Inside a prize crane's hanging head, a sprung bolt holds the knotted end of the 0.8 mm cord that carries the head, and at each release the cord lifts it 11 mm. It rests on an aluminium block with a 5 mm bore, 17 mm deep and chamfered 0.3 mm at its upper mouth; above that block's top face, a spring 9 mm outside and 7.4 mm inside must start at 4.5 mm, and a fixed brass stop ends at 45.5 mm. Two screw heads, 5.6 mm across and 2.4 mm high, stand on the same face, on opposite sides of the bore and with their centres 6.4 mm from its axis. The cord comes down the middle, pulls with up to 40 N and runs on below the knot as a tail, the spring pushes with up to 14 N, the core around it is 18 mm wide inside, and 300 are needed a year.

The bolt has to guide itself, carry the spring and hold a knot, all on one axis, so it is turned. Brass cuts cleanly and slides well in the aluminium bore.

The stem is 4.9 mm in diameter and reaches 15.5 mm into the block, so 4.5 mm are still in it after the 11 mm lift, and 3.9 mm of them guide, between the 0.3 mm chamfers of stem and bore. A shoulder rests on the block, and above it an 11 mm flange carries the spring at 4.5 mm. From there a 6.8 mm guide fills the spring with 0.3 mm of play all round and ends at 34.5 mm, exactly one stroke below the fixed stop.

A 1.5 mm hole through all 50 mm would be hard to drill. I bore 3 mm from both ends instead and leave a wall between, 4 mm thick at its rim, with the small hole only there. The knot bears under this wall, in a pocket 11 mm deep that opens downwards and lets the tail run on.

The model, in FreeCAD:

```python
"""Draw bolt, upright on the z axis. The top face of the block that it rests on lies at z = -79.5."""

import math
import FreeCAD as App
import Part
from FreeCAD import Vector

LEAD = 0.3  # chamfer at the stem's lower end
CORD_HOLE_D = 1.5
CORE_END = -96.5
FOOT_BLOCK_H = 17
RELEASE = 11  # the bolt's stroke
SEAT_END = -34
BOLT_D, BOLT_END, BOLT_SHOULDER_H, BOLT_FLANGE_D, BOLT_FLANGE_T = 5, -95, 3, 11, 1.5
SPRING_GUIDE_D, LEADER_WAY_D, KNOT_WALL = 6.8, 3, 4


def hole(z, inward, d, depth):
    """A hole on the z axis from a face inward, with the drill's cone."""
    tip = d / 2 / math.tan(math.radians(59))
    bore = Part.makeCylinder(d / 2, depth, Vector(0, 0, z), inward)
    point = Part.makeCone(d / 2, 0, tip, Vector(0, 0, z) + inward * depth, inward)
    return bore.fuse(point)


def spun(profile):
    """A turned piece from its half section (radius, z)."""
    points = [Vector(r, 0, z) for r, z in profile]
    face = Part.Face(Part.makePolygon(points + points[:1]))
    return face.revolve(Vector(0, 0, 0), Vector(0, 0, 1), 360)


FOOT_TOP = CORE_END + FOOT_BLOCK_H
GUIDE_R = SPRING_GUIDE_D / 2
BOLT_R, BOLT_TOP, BOLT_FLANGE_Z = (BOLT_D - 0.1) / 2, SEAT_END - RELEASE, FOOT_TOP + BOLT_SHOULDER_H
RELEASE_SPRING_Z, KNOT_Z = BOLT_FLANGE_Z + BOLT_FLANGE_T, BOLT_END + RELEASE
BOLT = [(CORD_HOLE_D / 2, BOLT_END), (BOLT_R - LEAD, BOLT_END), (BOLT_R, BOLT_END + LEAD), (BOLT_R, FOOT_TOP), (GUIDE_R, FOOT_TOP), (GUIDE_R, BOLT_FLANGE_Z),
        (BOLT_FLANGE_D / 2, BOLT_FLANGE_Z), (BOLT_FLANGE_D / 2, RELEASE_SPRING_Z), (GUIDE_R, RELEASE_SPRING_Z), (GUIDE_R, BOLT_TOP - 0.7), (GUIDE_R - 0.7, BOLT_TOP),
        (CORD_HOLE_D / 2, BOLT_TOP)]
BOLT_WAY_L = BOLT_TOP - KNOT_Z - KNOT_WALL

part = spun(BOLT)
part = part.cut(hole(BOLT_END, Vector(0, 0, 1), LEADER_WAY_D, RELEASE))
part = part.cut(hole(BOLT_TOP, Vector(0, 0, -1), LEADER_WAY_D, BOLT_WAY_L))

result = part.removeSplitter()
Part.show(result)
```
